Setters adjust how far a tap stands out of its chuck, by at least 3 mm, with a 2.5 mm hexagon key from the front or from the rear through a 3 mm pipe. This part is the tap's stop and takes up to 270 N from it. Measure from the tap's end at its rearmost position: the holder has a floor 3 mm behind it, then an M8x1 thread to 13.8 mm, then a 6 mm bore from 17 to 23.5 mm. The collet's rear face is 3.7 mm ahead, with an 8 mm square opening. Coolant at 80 bar must pass through to the tap, and vibration mustn't shift the setting. 1,500 a year.

A hollow screw does all of it. Its 10 mm head, 3 mm thick, stops on the holder's floor at one end and on the collet's rear face at the other, so the travel is 3.7 mm and the screw can't come out while the collet is in place.

The hexagon is 2.55 mm across flats and 7 mm deep. Behind it a 3 mm bore runs to the tail, so a key from the rear reaches the same hexagon, and coolant takes the same way.

The thread ends 11.5 mm behind the front face, which leaves over 4 mm engaged at full travel. Against vibration, a 5.9 mm tail carries a 1 mm O-ring in the smooth bore. The screw is 23 mm long, so that the ring stays in that bore over the whole travel and brakes the screw.

I turn it from 42CrMo4, broach the hexagon, then harden, temper and blacken it, since key and tap would bruise a soft steel.

The model, in build123d:

```python
"""Length screw."""

from build123d import *

EDGE = 0.4
CHAMFER = 0.6
GLAND = 0.75
GLAND_W = 1.4
TAIL_BORE = 6
SCREW_D = 8
SCREW_HEAD_D = 10
SCREW_HEAD_L = 3
SCREW_NECK_D = 6.5
SCREW_NECK_L = 2
SCREW_L, SCREW_THREAD_END, SCREW_TAIL_D, SCREW_SEAL_AT = 23, 11.5, 5.9, 22.2
SCREW_HEX, SCREW_HEX_L, SCREW_PILOT, SCREW_BORE = 2.55, 7, 2.6, 3


def turn(*corners, mode=Mode.ADD):
    """Revolves a section given as (diameter, z) corners."""
    with BuildSketch(Plane.XZ) as section:
        Polygon(*[(d / 2, z) for d, z in corners], align=None)
    revolve(section.sketch, Axis.Z, mode=mode)


def recess(d0, d1, z, width, root=0):
    """Cuts a groove or bore from diameter d0 to its floor at d1, from z onward."""
    with BuildSketch(Plane.XZ) as section:
        with Locations(((d0 + d1) / 4, z + width / 2)):
            Rectangle(abs(d1 - d0) / 2, width)
        if root:
            fillet(section.vertices().group_by(Axis.X)[-1 if d1 > d0 else 0], root)
    revolve(section.sketch, Axis.Z, mode=Mode.SUBTRACT)


def rims(piece, *corners):
    """The circular edges at the given (diameter, z) corners."""
    return [e for e in piece.edges().filter_by(GeomType.CIRCLE)
            if any(abs(2 * e.radius - d) + abs(e.arc_center.Z - z) < 1e-3 for d, z in corners)]


with BuildPart() as screw:
    turn((SCREW_PILOT, 0), (SCREW_HEAD_D, 0), (SCREW_HEAD_D, -SCREW_HEAD_L), (SCREW_D, -SCREW_HEAD_L), (SCREW_D, -SCREW_THREAD_END),
         (SCREW_TAIL_D, -SCREW_THREAD_END), (SCREW_TAIL_D, -SCREW_L), (SCREW_PILOT, -SCREW_L))
    recess(SCREW_D, SCREW_NECK_D, -SCREW_HEAD_L - SCREW_NECK_L, SCREW_NECK_L)
    chamfer(rims(screw, (SCREW_HEAD_D, 0)), EDGE / 2)
    chamfer(rims(screw, (SCREW_D, -SCREW_THREAD_END)), CHAMFER)
    recess(TAIL_BORE, TAIL_BORE - 2 * GLAND, -SCREW_SEAL_AT, GLAND_W)
    recess(0, SCREW_BORE, -SCREW_L, SCREW_L - SCREW_HEX_L)
    with BuildSketch():
        RegularPolygon(SCREW_HEX / 2, 6, major_radius=False)
    extrude(amount=-SCREW_HEX_L, mode=Mode.SUBTRACT)

result = screw.part
```
